Please design the perforated ring that closes the underside of a lantern's head collar. It steers the lower end of the sliding chimney and lets fresh air in.

The datum is the collar's base plane. The collar's wall is 70.4 mm across inside, and its hem can grip a flat flange up to 84.4 mm across lying on the datum. Above, keep below 10.6 mm, where two air tubes open.

The chimney's skirt is 56 mm across. Its lower end flares at 45 degrees, and the flare starts 17.3 mm below the datum at rest. The skirt must rise at least 20.6 mm before the flare meets your ring, which is then its stop. A hard pull leaves 13 N on that stop.

The two tubes have 282 mm² of bore together; 147 mm² of other inlet exists, and the total should exceed the tubes. Outdoors, 200,000 a year.

The travel settles the shape. A flat ring on the datum would stop the flare after less than 18 mm. I raise the middle to 3.8 mm, so the lower edge of the bore is 3.3 mm up and the skirt can rise 21 mm.

The bore is 56.8 mm, which gives the skirt 0.4 mm a side. The raised part is 69.9 mm across and fits inside the collar's wall with about 0.25 mm a side. Its flange runs out to 84.1 mm for the hem.

Thirty-six 3 mm holes in the raised ring add 254 mm² of inlet, about 400 mm² with the other openings. They leave 2.4 mm of metal between neighbours and about 1 mm to the bore.

It is a shallow pressing in 0.5 mm DC01 steel, pierced after forming and painted black. The stop load falls on the narrow perforated ring, and 0.5 mm has 2.8 times the bending strength of 0.3 mm.

CAD program (FreeCAD, mm):

```python
"""Guide sleeve."""

import math

import FreeCAD as App
import Part
from FreeCAD import Vector

sheet = 0.3
play = 0.1  # the flange's reach past the centre of the hem's curl
slip = 0.25  # a side, between drawn pieces
collar_r = 35.5
skirt_r = 28
brim_r = 42.5
guide_play, sleeve_t = 0.4, 0.5
curl_r = sheet + sleeve_t / 2
sleeve_r, sleeve_h, intake_d = collar_r - sheet - slip, 3.8, 3
bore_r = skirt_r + guide_play
flange_r = brim_r - curl_r + play
top_bend, foot_bend = 1.5, 1  # radii on the upper, outer side of the sheet
top_inner, foot_inner = top_bend - sleeve_t, foot_bend + sleeve_t


def line(x1, z1, x2, z2):
    return Part.LineSegment(Vector(x1, 0, z1), Vector(x2, 0, z2)).toShape()


def bend(x, z, r, start, end):
    """Arc about (x, z) in the XZ plane, from start to end in degrees."""
    angles = [math.radians(a) for a in (start, (start + end) / 2, end)]
    points = [Vector(x + r * math.cos(a), 0, z + r * math.sin(a)) for a in angles]
    return Part.Arc(*points).toShape()


# The section of the sheet, revolved about z
top_x, top_z = sleeve_r - top_bend, sleeve_h - top_bend
foot_x, foot_z = sleeve_r + foot_bend, sleeve_t + foot_bend
section = Part.Wire([
    line(bore_r, sleeve_h, top_x, sleeve_h),
    bend(top_x, top_z, top_bend, 90, 0),
    line(sleeve_r, top_z, sleeve_r, foot_z),
    bend(foot_x, foot_z, foot_bend, 180, 270),
    line(foot_x, sleeve_t, flange_r, sleeve_t),
    line(flange_r, sleeve_t, flange_r, 0),
    line(flange_r, 0, foot_x, 0),
    bend(foot_x, foot_z, foot_inner, 270, 180),
    line(sleeve_r - sleeve_t, foot_z, sleeve_r - sleeve_t, top_z),
    bend(top_x, top_z, top_inner, 0, 90),
    line(top_x, sleeve_h - sleeve_t, bore_r, sleeve_h - sleeve_t),
    line(bore_r, sleeve_h - sleeve_t, bore_r, sleeve_h),
])
sleeve = Part.Face(section).revolve(Vector(0, 0, 0), Vector(0, 0, 1), 360)

# Intakes
intakes = []
for i in range(36):
    a = math.radians(i * 360 / 36)
    centre = Vector(31 * math.cos(a), 31 * math.sin(a), 0)
    intakes.append(Part.makeCylinder(intake_d / 2, sleeve_h + 1, centre))

result = sleeve.cut(intakes)
Part.show(result)
```
